- Job: hold the low bumper plate of a driverless pallet truck under its deck, and give the removable skirt around the chassis something to screw to.
- Heights are from the floor. The deck's underside is at 303 mm, and the bumper plate's top at 76 mm. Both are of weldable steel.
- The skirt's inner face lies flat against it, with M6 screws at 110 and 265 mm.
- In two of the four places, cables are clipped to the other face with M5 screws at 170 and 220 mm.
- Load: against an obstacle the truck pushes with up to 2,700 N, level and from any side, at the lower end. Two of the four stand behind the skirt's front and two behind its sides, and the bumper plate ties them together.
- Dry, indoors. 1,200 a year, all alike.

The part spans 227 mm between deck and bumper plate and has to offer threads on the way. A flat strip does both, so it is laser-cut from 9.53 mm S355, 30 mm wide, with no bends, and welded at both ends.

The thickness holds nine turns of M6 thread, so no nuts are needed behind the skirt, where nobody could hold them.

A push from the front or the side always meets two of the four edge-on, and these stiff ones take it, in equal shares if it comes in the middle. At the deck, 1,350 N x 227 mm = 306 N·m acts on 9.53 x 30² / 6 = 1,430 mm³. That is 214 MPa, under the yield of 355, even if the lower end were free to tilt.

A push on the front near a corner falls almost wholly on the one piece at that side: 2,700 N x 227 mm = 613 N·m, or 429 MPa with a free lower end. Its edges would then yield and it could stay slightly bent, but it would not fold, since the whole section yields only at 355 x 9.53 x 30² / 4 = 761 N·m. The bumper plate, welded on, hinders the tilt and so lowers the stress, but no sum shows that this is enough. As drawn, the piece therefore misses the load near a corner. It must be cut from 12.7 mm S355 instead, with the extra thickness on the side away from the skirt: 12.7 x 30² / 6 = 1,905 mm³ brings the same 613 N·m down to 322 MPa, under the yield even with a free lower end.

All four holes lie on the centreline, and all four pieces carry the cable clips' threads, so any piece fits any place. The threads are chased after powder coating.

CAD program (CadQuery, mm):

```python
"""Hanger."""

import cadquery as cq

PLATE_T = 9.53
DECK_Z = 303
FOOT_TOP = 76
HANGER_W = 30
SKIRT_SCREWS_Z = (110, 265)
P_CLIP_Z = (170, 220)

result = (
    cq.Workplane("YZ")
    .center(0, (FOOT_TOP + DECK_Z) / 2)
    .rect(HANGER_W, DECK_Z - FOOT_TOP)
    .center(0, -(FOOT_TOP + DECK_Z) / 2)
    .pushPoints([(0, z) for z in SKIRT_SCREWS_Z])
    .circle(6 / 2)
    .pushPoints([(0, z) for z in P_CLIP_Z])
    .circle(5 / 2)
    .extrude(-PLATE_T)
)
```
